The forearm of a table-top robot arm carries the wrist and houses the drive that rolls it. Datum: the roll axis, at the seam with the elbow; x forward, y left.

- Roll drive: enters from the seam. Ø80 body, 39 mm deep, held by twelve M3 x 30 screws on Ø74 put in from the seam. Behind it, parts up to Ø66 reach x = 130; their plugs must be reachable.
- Wrist joint: axis along y at x = 365. Its Ø60 output faces left at y = 53, with a Ø36 spigot 3 mm long, sixteen M3 on Ø54 and a 3 mm pin midway between two of them. The screws go in from the left.
- The wrist turns fully about that axis. With its camera it sweeps a radius of 186 mm for y within ±25, and 170 mm out to y = 52. On the right it ends at y = -86. The gripper on it reaches about 290 mm from the axis.
- The right flank stays within y = -80.
- A harness runs between the joints, covered.
- Load: 150 N at the wrist axis plus 21 N·m.
- IP54; 2,000 a year.

On the right the wrist ends at y = -86 and the forearm may reach only y = -80, so the forearm can hold it from the left only. A round tube of 102 mm houses the roll drive, then passes into a blade on the left that reaches past the wrist.

It is one A356 casting, poured in a gravity die round a sand core, because the hollow runs from tube to blade and 2,000 a year pay for a die. Walls are 4.5 mm.

- The drive's Ø80 bore ends at a ledge 13 mm thick, which takes the M3 threads.
- The tube's end is cut at 25°. It is longest on the blade's side, where the load crosses over, and stays outside the wrist's sweep. A window there reaches the drive's plugs.
- The blade is a trough about 32 mm deep inside, open to the left. The harness lies in it, and the sixteen wrist screws are reached through it. Their wall is 6 mm thick, with a Ø63 spot face.
- Flat rims with M3 threads take two covers: four screws on the slope, six on the blade.

The wrist clears the tube in a full turn, but the gripper does not: it reaches about 290 mm from the wrist axis, and the tube ends about 208 mm from it. A shorter tube is no cure, as the roll drive itself comes within 235 mm. The gripper's plug, 113 mm from the wrist axis, also stands out to y = 63, and the blade's inner face is at y = 55: they meet from about 105° up. So only the wrist and its camera have the full turn. The controller's designer is asked for a setting that goes with the gripper and stops the wrist at 100° up and 170° down from straight ahead, in place of 180° each way; the gripper must not be used before this is set. The closer limits for hand guiding and shared work, 70° up among them, stay.

The part in CadQuery (millimetres):

```python
"""Forearm.

The origin lies on the roll axis, 105 mm behind the seam (TUBE_SEAM), so x is 105 more here than in the brief.
J4 is the roll drive and J5 the wrist joint; the data of the arm's other joints does not shape this part.
"""

import math
import cadquery as cq

FOREARM = 470
WALL, STOCK, PRINT = 4.5, 2, 24  # cast wall, machining stock and core print
SEAM = 1  # gap between two links
TUBE_SEAM = 105
TUBE_ROWS = [  # the forearm's tube: x, radius, reach toward the blade, fullness on that side
    (101, 51, 51, 2), (130, 51, 51, 2), (159, 50.5, 51, 2), (186, 50, 55, 2.1), (211, 50, 67, 2.4),
    (236, 49.5, 82, 2.9), (263, 49.5, 87, 3.2), (295, 49.5, 87, 3.3), (328, 49.5, 87, 3.3), (360, 49.5, 87, 3.3)]
BLADE_START, BLADE_R, BLADE_FACE, BLADE_RIM = 260, 51, 55, 92
SLOPE_X, SLOPE = 262, 25  # the sloping end of the tube; the camera passes its cover by 3 as J5 turns
WRIST_SEAM = 52
WRIST_CAP_R = 48.5
PLATE_FACE = -SEAM
LINK_FLANGE = 6
HUB_FLOOR = PLATE_FACE - LINK_FLANGE
SPOT_FACE_D = 63

# J4 and J5: size 17 hat gear; 50 mm motor
GEAR_D, THROAT_D, PILOT_D = 80, 68, 36
MOUNT_PCD, MOUNT_SCREW, OUT_PCD = 74, 30, 54
RING_FRONT, SENSOR_BACK, UNIT_SEAT, LEDGE = 16.5, 35, 39, 13

SCREW, PITCH, CLEARANCE = 3, 0.5, 3.4
DOWEL_ANGLE = 101.25
SLOT_PLAY = 0.5  # where a spigot or another pin centres a piece, its dowel lies in a slot that is so much longer than wide

SEAT = cq.Plane((TUBE_SEAM, 0, 0), (0, -1, 0), (1, 0, 0))  # J4 in the link that houses it
OUTPUT = cq.Plane((FOREARM, WRIST_SEAM, 0), (0, 0, -1), (0, -1, 0))  # J5 in the link that its output is screwed to
BLADE_FRAME = cq.Plane((BLADE_START, BLADE_RIM, 0), (1, 0, 0), (0, 1, 0))
_c, _s = math.cos(math.radians(SLOPE)), math.sin(math.radians(SLOPE))
SLOPE_RIM = cq.Plane((SLOPE_X, 0, 0), (_s, _c, 0), (_c, -_s, 0))
BLADE_SCREWS = [(-44.5, 0, 180), (FOREARM - BLADE_START + 44.5, 0, 0)] + [(x, s * 44.5, s * 90) for x in (48, 162) for s in (1, -1)]
SLOPE_SCREWS = [(x, s * y, s * a) for x, y, a in ((-33.5, 29.5, 135), (36, 40, 90)) for s in (1, -1)]
SLOPE_WINDOW, SLOPE_EDGE = (74, 58, 26), 46


def polar(r, angle):
    return r * math.cos(math.radians(angle)), r * math.sin(math.radians(angle))


def outline(corners):
    """A sketch through corners (x, y), or (x, y, radius) where they are rounded."""
    points = [c[:2] for c in corners]
    sketch = cq.Sketch().polygon(points + points[:1])
    for x, y, *radius in corners:
        if radius:
            sketch = sketch.reset().vertices(cq.selectors.NearestToPointSelector((x, y, 0))).fillet(radius[0])
    return sketch.reset()


def turned(corners, plane):
    """A half section (r, z) revolved about the normal of a plane."""
    section = cq.Plane(plane.origin, plane.xDir, plane.yDir * -1)
    return cq.Workplane(section).placeSketch(outline(corners)).revolve(360, (0, 0, 0), (0, 1, 0))


def half_space(plane, offset, depth):
    """All that lies on one side of a plane."""
    return cq.Workplane(plane).workplane(offset=offset).rect(1200, 1200).extrude(depth)


def oval(x, left, right, half, fullness=2.0):
    """A closed section from -left to right along y; the right side is an ellipse at fullness 2 and squarer above."""
    points = []
    for k in range(32):
        c, s = polar(1, 180 + 360 * k / 32)
        swell = (abs(c) ** fullness + abs(s) ** fullness) ** (-1 / fullness) if c > 0 else 1
        points.append(cq.Vector(x, (right if c > 0 else left) * c * swell, half * s * swell))
    return cq.Wire.assembleEdges([cq.Edge.makeSpline(points, periodic=True, parameters=list(range(33)))])


def tapped(places, z0, z1):
    """Threads from z0 to z1 at the points of a workplane, with the drill's deeper hole."""
    way, core = math.copysign(1, z1 - z0), SCREW - PITCH
    floor = z1 + way * 3 * PITCH
    tool = (
        cq.Workplane("XZ")
        .polyline([(0, z0 - way), (SCREW / 2, z0 - way), (SCREW / 2, z1), (core / 2, z1), (core / 2, floor),
                   (0, floor + way * core / 2 * math.tan(math.radians(20)))])
        .close()
        .revolve(360, (0, 0, 0), (0, 1, 0))
        .val()
    )
    return places.eachpoint(lambda loc: tool.moved(loc), True)


def cover_threads(screws, plane):
    return tapped(cq.Workplane(plane).pushPoints([s[:2] for s in screws]), 0, -8)


def bosses(screws, plane, r=4.5):
    """Bosses round the cover screws that run out to the wall."""
    lug = (
        cq.Workplane("XY", origin=(0, 0, -14))
        .moveTo(0, r)
        .threePointArc((-r, 0), (0, -r))
        .lineTo(20, -r)
        .lineTo(20, r)
        .close()
        .extrude(PRINT + 1 + 14)
        .val()
    )
    places = [cq.Location((x, y, 0), (0, 0, 1), angle) for x, y, angle in screws]
    return cq.Workplane(plane).pushPoints(places).eachpoint(lambda loc: lug.moved(loc), True)


def tube(wall):
    sections = [oval(x, r - wall, reach - wall, r - wall, full) for x, r, reach, full in TUBE_ROWS]
    return cq.Workplane(obj=cq.Solid.makeLoft(sections))


def blade(wall, past):
    """A half section carried round the two ends of the blade."""
    floor, r = BLADE_FACE - BLADE_RIM + wall, BLADE_R - wall
    profile = outline([(0, floor), (r - 0.5, floor + 2, 14 - wall), (r, past), (0, past)])
    section = cq.Plane((BLADE_START, BLADE_RIM, 0), (0, 0, -1), (1, 0, 0))
    side = cq.Workplane(section).placeSketch(profile).extrude(FOREARM - BLADE_START)
    end = cq.Workplane(section).placeSketch(profile).revolve(180, (0, 0, 0), (0, 1, 0))
    near = side.union(end)
    middle = (BLADE_START + FOREARM) / 2
    return near.union(near.rotate((middle, 0, 0), (middle, 1, 0), 180))


def forearm_skin():
    boss = turned([(0, STOCK - SEAM), (WRIST_CAP_R - 0.2, STOCK - SEAM), (WRIST_CAP_R + 1, -25), (0, -25)], OUTPUT.rotated((0, 0, 90)))
    shaft = tube(0).cut(half_space(SLOPE_RIM, STOCK, 600)).cut(half_space(SEAT, -STOCK, -600))
    return shaft.union(blade(0, STOCK)).union(boss)


def forearm_room():
    # the room round the drive, from outside the seam to behind its ledge
    r, throat, back = GEAR_D / 2 - STOCK, THROAT_D / 2 - STOCK, UNIT_SEAT + LEDGE
    seat = turned([(0, -PRINT), (r, -PRINT), (r, UNIT_SEAT - STOCK, 2), (throat, UNIT_SEAT - STOCK), (throat, back),
                   (42, back + 2, 3), (42, 70), (0, 70)], SEAT)
    relief = turned([(0, 9), (46, 9, 3), (46, SENSOR_BACK - 3, 3), (0, SENSOR_BACK - 3)], SEAT)
    way = (
        tube(WALL)
        .cut(half_space(SLOPE_RIM, -4, 600))
        .cut(half_space(SEAT, back + 3, -600))
        .cut(bosses(SLOPE_SCREWS, SLOPE_RIM))
    )
    length, width, radius = SLOPE_WINDOW
    window = (
        cq.Workplane(SLOPE_RIM)
        .workplane(offset=-12)
        .placeSketch(cq.Sketch().push([(-1.5, 0)]).rect(length, width).reset().vertices().fillet(radius).reset())
        .extrude(PRINT + 12)
    )
    hub = cq.Workplane(OUTPUT).circle(SPOT_FACE_D / 2 - 1).extrude(HUB_FLOOR - 2.5)
    trough = blade(WALL, PRINT).cut(bosses(BLADE_SCREWS, BLADE_FRAME)).cut(hub)
    return way.union(seat).union(relief).union(window).union(trough)


def slope_opening():
    return cq.Workplane(SLOPE_RIM).pushPoints([(-80, -60)]).box(SLOPE_EDGE + 81, 120, 10, centered=False)


def machine_seat(body):
    """Seam face, H7 bore with a lead-in, ledge and threads for a joint unit."""
    r, throat, end = GEAR_D / 2, THROAT_D / 2, UNIT_SEAT + LEDGE + 1
    bore = turned([(0, -5), (r + 13, -5), (r + 13, 0), (r + 0.6, 0), (r, 0.6), (r, UNIT_SEAT), (throat, UNIT_SEAT), (throat, end), (0, end)], SEAT)
    places = cq.Workplane(SEAT).polarArray(MOUNT_PCD / 2, 15, 360, 12)
    return body.cut(bore).cut(tapped(places, UNIT_SEAT, RING_FRONT + MOUNT_SCREW + 1.5))


def machine_flange(body):
    """The wall that a small unit's output is screwed to: face, pilot bore, spot face and holes."""
    r = PILOT_D / 2
    face = turned([(0, 5), (54, 5), (54, PLATE_FACE), (r + 0.6, PLATE_FACE), (r, PLATE_FACE - 0.6), (r, HUB_FLOOR), (0, HUB_FLOOR)], OUTPUT)
    spot_face = cq.Workplane(OUTPUT).workplane(offset=HUB_FLOOR).circle(SPOT_FACE_D / 2).extrude(-3)
    screws = cq.Workplane(OUTPUT).polarArray(OUT_PCD / 2, 0, 360, 16).circle(CLEARANCE / 2).extrude(HUB_FLOOR - 1)
    dowel = (
        cq.Workplane(OUTPUT)
        .pushPoints([polar(OUT_PCD / 2, DOWEL_ANGLE)])
        .slot2D(SCREW + SLOT_PLAY, SCREW, DOWEL_ANGLE)
        .extrude(HUB_FLOOR - 1)
    )
    return body.cut(face).cut(spot_face).cut(screws).cut(dowel)


forearm = forearm_skin().cut(forearm_room()).cut(half_space(BLADE_FRAME, 0, 600)).cut(slope_opening())
forearm = machine_seat(forearm)
forearm = machine_flange(forearm)
forearm = forearm.cut(cover_threads(BLADE_SCREWS, BLADE_FRAME)).cut(cover_threads(SLOPE_SCREWS, SLOPE_RIM))

result = forearm
```
